- Holds two flat plates of a small drone 25 mm apart. Six are used in each craft, so 900 a year.
- From below, an M3 screw stands 7 mm out of the lower plate; from above, another stands 6 mm out of the upper one. Both are on the post's axis.
- On four of the six, printed parts with 5.2 mm bores slide over the post before the upper plate goes on.
- The screws are tightened to 0.6 N m, about 1 kN of clamping. In flight the battery adds at most 16 N.
- The upper plate comes off for service, so the threads are used again and again.

The bores fix the outside at 5 mm, and the clamping force fixes the material. With an M3 thread inside, only a 1 mm wall is left, and at the end face the ring between chamfer and countersink has about 8 mm². One kilonewton on it is 124 MPa. Aluminium 6061-T6 carries that at about half its yield; a plastic post would creep and let the screws go loose.

It is turned from drawn bar, faced to 25 mm and tapped at both ends. The threads are 8.5 mm deep, so the 7 mm screw clamps before it bottoms. The tapping drill goes 10.5 mm deep to give the tap room, and 4 mm stays solid in the middle.

Both ends are alike, so the post goes in either way up. A 0.2 mm outer chamfer helps the prints slide on, and a small countersink starts the screw.

CAD program (CadQuery, mm):

```python
"""Post."""

import cadquery as cq

POST_L = 25
POST_D = 5
POST_THREAD, POST_DRILL = 8.5, 10.5  # depths at each end

post = (
    cq.Workplane("XY")
    .circle(POST_D / 2)
    .extrude(POST_L)
    .faces("|Z")
    .edges()
    .chamfer(0.2)
)
for end in (">Z", "<Z"):
    post = post.faces(end).workplane().hole(2.5, POST_DRILL)
    post = post.faces(end).workplane().cskHole(3, 3.3, 90, POST_THREAD)

result = post
```
